This is the mounting plate of a rate table's spin axis: it carries sensors of up to 0.5 kg and 150 mm across at 8,000 deg/s, inside a guard of 172 mm bore. It sits on a steel spindle flange, 83.92 mm across, with eight M4 threads on a 72 mm circle (at 30° and 60° in each quadrant) and a 4 mm dowel at 90°, standing 5 mm up. The working face lies 16 mm above the flange and must be flat and parallel to it within 0.01 mm. Sensors fix with M3 screws on a 20 mm grid. Two 15-way micro-D sockets, one each side at 69 mm from the axis, are mounted behind a 1.6 mm web. Their leads and 7 mm plugs come up through the spindle's middle and need slack in a room 60 mm across, which goes on 7 mm deep into the flange. A 1 mm disc screws on below with four M3 screws on a 104 mm circle. Volume is 40 a year.

Flatness under many small threads decides this part. It is turned and milled from 7075-T6, a strong aluminium that holds M3 threads well. Face and seat are lapped only when every hole is in, so that drilling cannot spoil them.

The plate is 160 mm across and 18 thick. An 84 mm recess, 2 deep, centres it on the flange. The wiring has to fit in that height: a room 60 mm across and a way 8 mm wide are cut 8 mm deep from below, and the M3 drillings go 7.5 mm down from above, which leaves 2.5 mm between them.

There are 38 grid holes; those that would meet the M4 heads or the sockets are left out. The M4 heads sink 4.5 mm, below the face. Each socket goes in from below with its lead, against a web left between two pockets. These pockets begin 64.9 mm from the axis, so a round sensor of 150 mm covers them by 10 mm and bars its own plugs. Such a sensor therefore stands on four steel pillars, 8 mm across and 30 high, ground together to one height, and its plugs go in before it is set down. The pillars come with the plate: each is tapped M3 at both ends and held in the grid by an M3 x 12 set screw, 6 mm of it in the plate. They leave the sensor 50 of the 80 mm under the guard's lid. The model below is of the plate alone: the pillars are pieces of their own, and the room's continuation is cut in the spindle's flange.

CAD program (build123d, mm):

```python
"""Platter. z = 0 is its underside, 2 mm below the top of the spindle flange; the working face is at z = 18."""

import math
from build123d import *

PLATTER_D = 160
PLATTER_T = 18
PLATTER_PCD, PLATTER_ANGLES, PLATTER_SINK = 72, (30, 60, 120, 150, 210, 240, 300, 330), 4.5
GRID, GRID_R, GRID_DEEP = 20, 73, 6  # M3 for the sensor or its pillars, and for its trim weights
PORT_X, PORT_L, PORT_W, PORT_R = 69, 26, 8.2, 2  # micro-D sockets
PORT_DEEP, PORT_WEB, PORT_BODY, PORT_SCREWS = 5, 1.6, (14.2, 7), 18.2  # MIL-DTL-83513, 15 ways, mounted behind a 1/16 inch web
WAY_W, WAY_DEEP, PILOT_DEEP = 8, 8, 2
LOOP_ROOM_D = 60
SHIELD_PCD = 104
SPINDLE_FLANGE_D = 84
PITCH = {2.5: 0.45, 3: 0.5, 4: 0.7, 5: 0.8, 6: 1, 8: 1.25, 10: 1.5}
CLEAR = {2: 2.4, 3: 3.4, 4: 4.5, 5: 5.5, 6: 6.6}
COUNTERBORE = {3: 6, 4: 8, 6: 11}


def polar(d, angles):
    return [(d / 2 * math.cos(math.radians(a)), d / 2 * math.sin(math.radians(a))) for a in angles]


def circle_of(d, count, start=0):
    return polar(d, [start + k * 360 / count for k in range(count)])


def corners_of(w, h, x=0, y=0):
    return [(x + sx * w / 2, y + sy * h / 2) for sx, sy in ((1, 1), (-1, 1), (-1, -1), (1, -1))]


def under(z):
    """The plane at z that looks down, with x kept."""
    return Plane(origin=(0, 0, z), x_dir=(1, 0, 0), z_dir=(0, 0, -1))


def chamfered(outline):
    """(radius, z) corners of an outline of (diameter, z) or (diameter, z, chamfer)."""
    flat, out = [Vector(p[0] / 2, p[1]) for p in outline], []
    for k, p in enumerate(outline):
        ends = [flat[k] + (flat[j % len(flat)] - flat[k]).normalized() * p[2] for j in (k - 1, k + 1)] if len(p) > 2 else [flat[k]]
        out += [(v.X, v.Y) for v in ends]
    return out


def half_section(outline):
    return Plane.XZ * Face(Wire.make_polygon(chamfered(outline)))


def holes(plane, points, d, depth):
    """Cutters for holes that go into a plane."""
    return [plane.location * Pos(*p) * Solid.make_cylinder(d / 2, depth, under(0)) for p in points]


def tapped(plane, points, d, depth):
    """Cutters for blind threads: the thread, and the tapping drill three pitches further."""
    return holes(plane, points, d, depth) + holes(plane, points, round(d - PITCH[d], 1), depth + 3 * PITCH[d])


def counterbored(plane, points, d, sink, depth):
    return holes(plane, points, CLEAR[d], depth) + holes(plane, points, COUNTERBORE[d], sink)


def cut(*cutters):
    for group in cutters:
        add(group, mode=Mode.SUBTRACT)


PLATTER_HOLES, PLATTER_DOWEL, SHIELD_HOLES = polar(PLATTER_PCD, PLATTER_ANGLES), polar(PLATTER_PCD, [90]), circle_of(SHIELD_PCD, 4, 45)
GRID_HOLES = [(x, y) for x in range(-7 * GRID // 2, 4 * GRID, GRID) for y in range(-3 * GRID, 4 * GRID, GRID)
              if math.hypot(x, y) <= GRID_R and math.dist((abs(x), y), (PORT_X, 0)) > PORT_W and min(math.dist((x, y), p) for p in PLATTER_HOLES) > COUNTERBORE[4]]
PORT_HOLES = corners_of(2 * PORT_X, PORT_SCREWS)
PLATTER = [(0, WAY_DEEP), (LOOP_ROOM_D, WAY_DEEP), (LOOP_ROOM_D, PILOT_DEEP, 0.5), (SPINDLE_FLANGE_D, PILOT_DEEP),
           (SPINDLE_FLANGE_D, 0, 0.3), (PLATTER_D, 0, 0.5), (PLATTER_D, PLATTER_T, 0.8), (0, PLATTER_T)]
DOWEL_DEEP = 6

with BuildPart() as platter:
    revolve(half_section(PLATTER), Axis.Z)
    top = Plane.XY.offset(PLATTER_T)
    cut(counterbored(top, PLATTER_HOLES, 4, PLATTER_SINK, PLATTER_T), tapped(top, GRID_HOLES, 3, GRID_DEEP))
    for plane, depth in ((top, PORT_DEEP - PORT_WEB), (under(0), PLATTER_T - PORT_DEEP)):  # each socket goes in from below, with its lead and plug
        with BuildSketch(plane):
            with Locations((PORT_X, 0), (-PORT_X, 0)):
                RectangleRounded(PORT_W, PORT_L, PORT_R)
        extrude(amount=-depth, mode=Mode.SUBTRACT)
    with BuildSketch():
        with Locations((PORT_X, 0), (-PORT_X, 0)):
            SlotOverall(*PORT_BODY, rotation=90)
    extrude(amount=PLATTER_T, mode=Mode.SUBTRACT)
    with BuildSketch():  # wire way
        SlotCenterToCenter(2 * PORT_X, WAY_W)
    extrude(amount=WAY_DEEP, mode=Mode.SUBTRACT)
    cut(holes(top, PORT_HOLES, CLEAR[2], PORT_DEEP), tapped(under(0), SHIELD_HOLES, 3, 7))
    cut(holes(under(PILOT_DEEP), [(x, -y) for x, y in PLATTER_DOWEL], 4, DOWEL_DEEP + 2))

result = platter.part
```
